On each side of a stamp's swinging ink pad, a pin joins a link to the pad carrier's arm and lets it turn back and forth by up to 46° at every stroke, a million times. The arm is 1.2 mm thick with a 3 mm hole; the link lies against its outer face, 0.8 mm thick with a 4.1 mm hole, and the frame's leg passes 2.1 mm outside that face. If the pad sticks to the type as the stroke begins, the link pushes with 85 N; 40,000 pins are needed a year and none may come loose.

With 2.1 mm outside the arm there is no room for a screw head or a clip, so the pin has a flat head of its own and is riveted on the inside. Cold-heading steel C10C suits both: it is headed without cutting, plated, and still soft enough to rivet.

The link turns on a 4 mm shoulder, 1.0 mm long. That leaves 0.2 mm beside the link, and riveting can't clamp it, because the shoulder seats on the arm. The head is 5.6 mm across and 0.6 mm thick, so the pin stands out 1.6 mm and clears the leg by 0.5 mm.

A 3 mm spigot fills the arm's hole and ends in a rivet head 4.3 mm across and 0.5 mm high. At 85 N its shear is 85 / 7.1 = 12 MPa.

The model, in CadQuery:

```python
"""Link pin."""

import cadquery as cq

CARRIER_T = 1.2
LINK_PIN_D = 4
SPIGOT_D = 3
RIVET_D = 4.3
RIVET_H = 0.5
LINK_T = 0.8


def spigot(riveted):
    """The end of a pin that is riveted in the carrier's arm. Before riveting, it has the metal to fill its hole and make its head."""
    r, head, loose = SPIGOT_D / 2, RIVET_D / 2, SPIGOT_D / 2 - 0.05
    if riveted:
        return [(0, -CARRIER_T - RIVET_H), (head, -CARRIER_T - RIVET_H), (head, -CARRIER_T), (r, -CARRIER_T), (r, 0)]
    length = (r**2 * CARRIER_T + head**2 * RIVET_H) / loose**2
    return [(0, -length), (loose, -length), (loose, 0)]


def link_pin_outline(riveted=True):
    r, neck = LINK_PIN_D / 2, LINK_T + 0.2
    return [*spigot(riveted), (r, 0), (r, neck), (r + 0.8, neck), (r + 0.8, neck + 0.6), (0, neck + 0.6)]


riveted = True
corners = link_pin_outline(riveted)

result = cq.Workplane("XZ").polyline(corners).close().revolve(360, (0, 0, 0), (0, 1, 0))
```
